- Holds the gear motor of a small winch in line with its spool.
- All positions are from the motor's axis, y across and z up, in mm.
- Gear motor: 36 diameter, 74 long, 320 g. Its face has a centring boss of 18 x 2 and four M3 threads on a 28 circle at 45°.
- Four tubular spacers of 6 diameter lead to the winch's end plate. M3 screws pass through them at y ±19, z -10 and 19, with their heads on the motor's side.
- The housing's floor is 23.3 below the axis and its lid's stops 23.4 above; the width narrows to 46.7 at the floor.
- Reaction torque: up to 1.7 N m when the motor drives, in both directions, and 2.8 N m when a snagged line pulls against its brake (0.2 N m ahead of the 14:1 gears).
- Inside a closed housing; 150 a year.

All the work here lies in one plane: two hole patterns that must agree, and a torque passed from one to the other. A flat blank does that, so I cut it by laser from 6061-T6 and need no machining.

The torque is small. Spread over four spacers at 21 to 27 mm from the axis, the brake's 2.8 N m is about 29 N on each. I use 3 mm sheet, which also holds the overhanging motor square.

The centre hole is 18.2 mm and locates the motor by its boss; the screws only clamp, through 3.4 mm holes. Between the centre hole and a motor screw 3.2 mm of metal remains, and 2.3 mm outside the spacers' screws.

Outside it is a 46 mm square with 1 mm corners. That stands 0.3 mm clear of the floor and 0.4 mm of the lid, so the housing can keep the plate upright without forcing the motor out of line with the spool.

The part in FreeCAD (millimetres):

```python
"""Motor plate."""

import math
import FreeCAD as App
import Part
from FreeCAD import Vector

PLATE_R = 1
GEARMOTOR_PCD = 28
MOTOR_PLATE = (46, 3)
SPACERS = [(y, z) for y in (-19, 19) for z in (-10, 19)]


def polar(d, count, start=0):
    return [(d / 2 * math.cos(a), d / 2 * math.sin(a)) for a in (math.radians(start + 360 * k / count) for k in range(count))]


MOTOR_PLATE_HOLES = [((0, 0), 18.2), *[(at, 3.4) for at in polar(GEARMOTOR_PCD, 4, 45) + SPACERS]]

side, thickness = MOTOR_PLATE
plate = Part.makeBox(side, side, thickness, Vector(-side / 2, -side / 2, 0))
corners = [e for e in plate.Edges if e.BoundBox.ZLength > thickness / 2]
plate = plate.makeFillet(PLATE_R, corners)

holes = [Part.makeCylinder(d / 2, thickness + 2, Vector(x, y, -1)) for (x, y), d in MOTOR_PLATE_HOLES]
plate = plate.cut(holes)

result = plate
Part.show(result)
```
